Four of these hang a spraying drone's tank, with the batteries on top, from its landing legs. Each joins a 22 mm carbon tube to two M4 threads in the tank's side; from the tube's axis, their faces lie 25 mm inward in a plane parallel to the tube, and the threads stand 22 mm to either side. The full load is about 19 kg, so one bracket carries about 47 N at rest and 77 N in a hard climb, mostly along the leg. The height on the leg is set at assembly, and the leg must not be drilled or crushed. Spray and fertiliser reach it; 2,400 a year.

The leg may not be drilled, so the bracket has to grip it, and every feature except the holes can run straight along the leg. That suits an extrusion: 6063 in one hollow section, sawn to 32 mm, bored, slit, drilled and tapped, then anodised because it touches carbon. As extruded, the bore can be 0.2 mm out either way, too much for a close fit on the tube, so the die leaves it at 21.5 mm and it is bored to 22.05 mm before the slit is cut.

The ring has 3 mm of wall round a 22.05 mm bore, so it fits the tube closely before it is tightened and presses on it all round. Two M3 screws, 18 mm apart, close a 1.2 mm slit. At 1 kN each and a friction of 0.15 on both sides of the tube, they hold about 600 N against the 77 N.

Opposite the slit a 4 mm web leads to a pad 58 mm wide and 3.5 mm thick, with 4.5 mm holes for the tank's screws.

The model, in CadQuery:

```python
"""Tank bracket."""

import cadquery as cq

CLEAR = {3: 3.4, 4: 4.5, 5: 5.5, 6: 6.6}  # clearance holes
LEG_D = 22
TEE_NECK = 28
BRACKET_L = 32
BRACKET_REACH = 25
BRACKET_SCREW = 22
BRACKET_CLAMP = (-9, 9)

SOCKET_EAR_X = 18.5
BRACKET_PAD, BRACKET_EAR, BRACKET_SLIT = 3.5, 4.8, 1.2

from_left = (False, True, True)
ear = cq.Workplane("XY").box(SOCKET_EAR_X + 5, 2 * BRACKET_EAR, BRACKET_L, centered=from_left)
back = cq.Workplane("XY", origin=(-BRACKET_REACH, 0, 0))
web = back.box(BRACKET_REACH, 4, BRACKET_L, centered=from_left)
pad = back.box(BRACKET_PAD, 2 * (BRACKET_SCREW + 7), BRACKET_L, centered=from_left)
slit = cq.Workplane("XY").box(30, BRACKET_SLIT, 2 * BRACKET_L, centered=from_left)

bracket = (
    cq.Workplane("XY")
    .circle(TEE_NECK / 2)
    .extrude(BRACKET_L / 2, both=True)
    .union(ear)
    .union(web)
    .union(pad)
    .edges("|Z")
    .fillet(0.6)
)

bore = cq.Workplane("XY").circle(LEG_D / 2 + 0.025).extrude(BRACKET_L, both=True)
bracket = bracket.cut(bore).cut(slit)

clamp_points = [(SOCKET_EAR_X, z) for z in BRACKET_CLAMP]
clamp_clear = cq.Workplane("XZ").pushPoints(clamp_points).circle(CLEAR[3] / 2).extrude(-8)
clamp_thread = cq.Workplane("XZ").pushPoints(clamp_points).circle(3 / 2).extrude(8)
screws = (
    cq.Workplane("YZ", origin=(-BRACKET_REACH, 0, 0))
    .pushPoints([(-BRACKET_SCREW, 0), (BRACKET_SCREW, 0)])
    .circle(CLEAR[4] / 2)
    .extrude(BRACKET_REACH)
)

result = bracket.cut(clamp_clear).cut(clamp_thread).cut(screws)
```
